- Closes a floor robot's fan housing from above. A hood stands on it and brings air from the dust bin; all air must pass through the fan's eye.
- Datum: robot centre on the floor; x forward, y left, z up (mm).
- Fan axis (-104, 0). Impeller 50 across, blade tops at z 43.4, blades start 11.4 from the axis.
- Fan housing: rim at z 44, walls 1.8. Inside: a band round circles (-101, 1) radius 28 and (-107, 2) radius 32, plus a duct from x -138.8 to -119 at y -32, widening to -100 at its mouth, y -56.
- Screw bosses, 5.4 across: (-103, 37), (-105, -33), (-139.2, 17), for 2.2 screws that also hold the hood.
- Hood: foot at z 46, walls 1.8. Inside: a band round circles (-72.2, ±44.4) radius 1.5 and (-104, 0) radius 16.5.
- Under 2 kPa; 100,000 a year.

The hood reaches forward beyond the fan housing, so a cover that followed only the housing would leave the hood open below. The plate therefore takes both outlines in one piece and is the hood's floor too. That saves a part and a joint that could leak.

It is a flat ABS moulding, 2 mm thick, filling the space from the rim at z 44 to the hood's foot at z 46. Its underside passes 0.6 mm above the blades, close enough to limit the air that slips back over them.

The eye is a funnel, 30 mm across on top and 28 below, so air turns in over a slope rather than a square edge. At 14 mm radius it leaves the inner ends of the blades open.

A lip, 1.1 thick and 1.5 high, stands just inside the hood's wall with 0.1 mm of room. It locates the hood and makes leaking air turn a corner. Three 2.5 mm holes let the shared screws through.

The model, in CadQuery:

```python
"""Volute cover. It is the hood's floor too, so that the fan draws only through the bin."""

import math
import cadquery as cq

WALL = 2.0
SMALL_BOSS = 4.6
SMALL_CLEAR = 2.5
OUTLET_Y = 42
FAN_AT = (-104, 0)
INLET_D = 28
VOLUTE_Z = (29, 44)
HOOD_X = -68.7
SCROLL = [(-101, 1, 28), (-107, 2, 32)]
THROAT = (-119, -32)
EXHAUST_X = (-139, -100)
EXHAUST_Y = -56
FAN_SCREWS = [(-103, 37), (-105, -33), (-139.2, 17)]


def outline(corners, z, grow=0):
    """The wire of a taut band, led anticlockwise round circles (x, y, r)."""
    normals = []
    for (x0, y0, r0), (x1, y1, r1) in zip(corners, corners[1:] + corners[:1]):
        normals.append(math.atan2(y1 - y0, x1 - x0) - math.acos((r0 - r1) / math.hypot(x1 - x0, y1 - y0)))
    band = cq.Workplane("XY", origin=(0, 0, z))
    for i, ((x, y, r), before, after) in enumerate(zip(corners, normals[-1:] + normals, normals)):
        middle = before + (after - before) % (2 * math.pi) / 2
        start, mid, end = [
            (x + (r + grow) * math.cos(a), y + (r + grow) * math.sin(a)) for a in (before, middle, after)
        ]
        band = band.lineTo(*start) if i else band.moveTo(*start)
        band = band.threePointArc(mid, end)
    return band.close()


def scroll(start, end, grow):
    """The spiral and its duct, which widens toward its mouth."""
    (x, y), rear, mouth = THROAT, EXHAUST_X[0] + 0.2, EXHAUST_Y + grow
    duct = [
        (rear, mouth),
        (x + (EXHAUST_X[1] - x) * (mouth - y) / (EXHAUST_Y - y), mouth),
        (x, y),
        (x, 0),
        (rear, 0),
    ]
    spiral = outline(SCROLL, start, grow).extrude(end - start)
    return spiral.union(
        cq.Workplane("XY", origin=(0, 0, start))
        .polyline(duct)
        .close()
        .offset2D(grow, "intersection")
        .extrude(end - start)
    )


HOOD_PLAN = [
    (HOOD_X - 3.5, -OUTLET_Y - 2.4, 1.5),
    (HOOD_X - 3.5, OUTLET_Y + 2.4, 1.5),
    (*FAN_AT, INLET_D / 2 + 2.5),
]

rim = VOLUTE_Z[1]
top = rim + WALL
floor = cq.Workplane("XY", origin=(0, 0, rim))

bosses = floor.pushPoints(FAN_SCREWS).circle((SMALL_BOSS + 0.8) / 2).extrude(WALL)
screw_holes = floor.pushPoints(FAN_SCREWS).circle(SMALL_CLEAR / 2).extrude(WALL)

# lapped seam
seam = outline(HOOD_PLAN, top, -0.1).extrude(1.5).cut(outline(HOOD_PLAN, top, -1.2).extrude(1.5))

inlet_r = (INLET_D + 2) / 2
inlet = cq.Solid.makeCone(
    inlet_r,
    inlet_r - WALL * math.tan(math.radians(26)),
    WALL,
    cq.Vector(*FAN_AT, top),
    cq.Vector(0, 0, -1),
)

cover = (
    scroll(rim, top, 1.8)
    .union(outline(HOOD_PLAN, rim, 1.8).extrude(WALL))
    .union(bosses)
    .union(seam)
    .cut(cq.Workplane(obj=inlet))
    .cut(screw_holes)
)

result = cover
```
